Needed: the bottom of a machine's base, to keep dirt and fingers out of the controls compartment from below. Sixty a year.

It lies on three cross rails, each 40 mm wide with a slot for M5 nuts along its middle. With y = 0 at the front of the frame and x = 0 in the middle, the rails are centred at y = 20, 195 and 730. The space between the corner posts is 520 mm wide. A corner bracket stands on the front rail and reaches back to y = 34.

An upright wall has its bottom flange on top of the floor at the second rail, with 5.5 mm holes at x = ±70 and ±210, and shares its screws. No equipment stands on the floor, but in front of that wall a seated operator may rest both shoes, say 100 N over 250 mm of width. It needs an earth connection at about (-100, 400).

The shoes are the only real load. Between the first two rails the sheet spans 135 mm, so 100 N in the middle gives 3.4 N m. On 250 mm of width, 1.2 mm steel then sees about 56 MPa, which DC01 takes without folds or ribs. It can stay a flat laser-cut sheet, powder coated.

It is 516 mm wide, 2 mm clear of the posts on each side. The front edge is at y = 35, just behind the corner bracket, and still rests 5 mm on the front rail. The rear edge is at y = 738, on the rear rail.

Four 5.5 mm holes at the second rail line up with the wall's flange, so one row of screws clamps both. Two more at x = ±180 hold the rear edge. The front edge needs none, as shoes only press it down. A 4 mm hole takes the earth stud, which is pressed in from below before painting. Powder coat insulates, so the stud and a 12 mm circle round it on the top face are masked, and stay bare for the earth lug and its toothed washer.

The part in FreeCAD (millimetres):

```python
"""Floor."""

import FreeCAD as App
import Part
from FreeCAD import Vector

CLEAR = {3: 3.4, 4: 4.5, 5: 5.5, 6: 6.6, 8: 9}


def level(points, z):
    """Plan points at one height."""
    return [Vector(x, y, z) for x, y in points]


PROFILE = 40  # T-slot profile 40 x 40, slot 8
HALF = PROFILE / 2
WIDTH = 600
DEPTH = 750
FLOOR_GAP, BASE_TOP = 70, 690
POST_Y = DEPTH - HALF
LOW_Z = FLOOR_GAP + HALF
TOP_Z = BASE_TOP - HALF
CROSS_L, SIDE_L = WIDTH - 2 * PROFILE, DEPTH - 2 * PROFILE
BEARER_Y = 195
SHEET = 1.2  # thickness of the steel
GAP = 2
SIDE_PANEL = (SIDE_L - 2 * GAP, TOP_Z - LOW_Z - PROFILE - 2 * GAP)
LOW_PANEL = (CROSS_L - 2 * GAP, SIDE_PANEL[1])
FLOOR_Y = (35, 738)
FLOOR_SCREWS = [(x, BEARER_Y) for x in (-210, -70, 70, 210)]
FLOOR_REAR_SCREWS = [(x, POST_Y) for x in (-180, 180)]
STUD_D = 4
FLOOR_EARTH = (-100, 400)


def rounded(size, radius, at=(0, 0)):
    """A sheet with rounded corners, centred on a plan point."""
    corner = Vector(at[0] - size[0] / 2, at[1] - size[1] / 2, 0)
    sheet = Part.makeBox(size[0], size[1], SHEET, corner)
    upright = [e for e in sheet.Edges if e.BoundBox.ZLength > SHEET / 2]
    return sheet.makeFillet(radius, upright)


def pierce(sheet, d, points, reach=5):
    """Holes that the laser cuts in a sheet."""
    return sheet.cut([Part.makeCylinder(d / 2, 2 * reach, p - Vector(0, 0, reach)) for p in points])


part = rounded((LOW_PANEL[0], FLOOR_Y[1] - FLOOR_Y[0]), 2, (0, sum(FLOOR_Y) / 2))
part = pierce(part, CLEAR[5], level(FLOOR_SCREWS + FLOOR_REAR_SCREWS, 0))
part = pierce(part, STUD_D, level([FLOOR_EARTH], 0))

result = part
Part.show(result)
```
